Eight steel tapes that open a satellite's sail are wound together on one core and run out once in orbit. Design that core. Datum: its axis and underside.

- Each tape is 19 mm wide when flat, takes 0.12 mm a layer and runs out 450 mm. Its inner end must stay fast.
- Rollers press on the coil and follow it inward. The full coil may reach a radius of 15 mm; at the end the rollers' axles may come to 15.5 mm from the axis.
- It turns with a 6.02 mm shaft, which has a collar 8 mm across and 0.6 mm thick at the underside. As the tapes run out it turns anticlockwise, seen from above. Torque is up to 230 N mm.
- A fixed floor lies 0.2 mm below, with a groove for the lock screw. A fixed plate lies 21.8 mm above the underside.
- On the ground an M2 screw locks it. The screw lies level with the underside, 4.5 mm to the right of the axis as seen from its head, and its tip ends 12 mm short of the middle.
- One a year, in vacuum.

The core's size follows from the tape. With a radius of 9 mm, a coil filled to 15 mm holds π x (15² − 9²) / (8 x 0.12) = 471 mm of each tape: 450 to run out, and the rest stays on.

I turn it from 6061 and ream the 6 mm bore in the same chucking, so core and cheeks run true to the pressed-in shaft. The cheeks are 30 mm across, which clears the axles by at least 0.5 mm. They stand 19.5 mm apart, 0.25 mm from each edge of the tape. A recess 8.6 mm wide and 0.6 mm deep takes the shaft's collar flush.

Four M2 countersunk screws round the core clamp two tape ends each. Their heads lie 0.3 mm deep, so they don't dent the layers above.

The lower cheek is 1.3 mm thick, since half the lock screw's thickness has to bear in it. Its notch is 3 mm wide and set off to one side, to take up the play.

The model, in CadQuery:

```python
"""Spool."""

import cadquery as cq

SINK = {2: 4.5, 2.5: 5.6, 3: 6.72}                  # ISO 10642 heads
LEAD_IN = 0.3
PCB_T = 1.6
TRAY_H = 156
TRAY_T = 25.4
LOWER_H = TRAY_H + TRAY_T
HOUSING_H = LOWER_H + PCB_T
TAPE_W = 19
WOUND_R = 15
CORE_D = 18
CHEEK_D, LOW_CHEEK_T, CHEEK_T, CHEEK_GAP, COLLAR_WELL_D = 2 * WOUND_R, 1.3, 0.8, TAPE_W + 0.5, 8.6
SPOOL_L = LOW_CHEEK_T + CHEEK_GAP + CHEEK_T
SHAFT_D = 6
SHAFT_COLLAR_T = 0.6
BUSH_L = 2.2
SPOOL_H = HOUSING_H + BUSH_L
TAPE_H = SPOOL_H + LOW_CHEEK_T + CHEEK_GAP / 2
LOCK_X = 4.5
LOCK_SLOT, LOCK_PLAY, LOCK_GROOVE = 3, 0.1, (12.5, 23.5)    # the cheek's notch bears on one side of it, and a groove in the floor on the other
SIDES = [(1, 0), (0, 1), (-1, 0), (0, -1)]          # quarter turns about the axis
LOCK_OFF = (LOCK_SLOT - 2) / 2 - LOCK_PLAY
ROOT_SUNK = 0.3                                     # each of four screws holds two tapes' roots, below the core's face
ROOTS = [
    cq.Plane(origin=(x * CORE_D / 2, y * CORE_D / 2, TAPE_H - SPOOL_H), xDir=(0, 0, 1), normal=(x, y, 0))
    for x, y in SIDES
]

spool = (
    cq.Workplane("XY").circle(CORE_D / 2).extrude(SPOOL_L)
    .union(cq.Workplane("XY").circle(CHEEK_D / 2).extrude(LOW_CHEEK_T))
    .union(cq.Workplane("XY", origin=(0, 0, SPOOL_L)).circle(CHEEK_D / 2).extrude(-CHEEK_T))
    .cut(cq.Workplane("XY").circle(COLLAR_WELL_D / 2).extrude(SHAFT_COLLAR_T))
    .cut(cq.Workplane("XY").circle(SHAFT_D / 2).extrude(SPOOL_L))
    .edges("%CIRCLE").edges(cq.selectors.RadiusNthSelector(0)).chamfer(LEAD_IN)
)

# the lock screw's notch
notch = (
    cq.Workplane("XY")
    .center(LOCK_X + LOCK_OFF, -sum(LOCK_GROOVE) / 2)
    .slot2D(LOCK_GROOVE[1] - LOCK_GROOVE[0] + LOCK_SLOT, LOCK_SLOT, 90)
    .extrude(LOW_CHEEK_T)
)
spool = spool.cut(notch)

for root in ROOTS:
    spool = spool.copyWorkplane(cq.Workplane(root)).cskHole(
        2, SINK[2] + 2 * ROOT_SUNK, 90, depth=(CORE_D - SHAFT_D) / 2 + 1
    )

result = spool
```
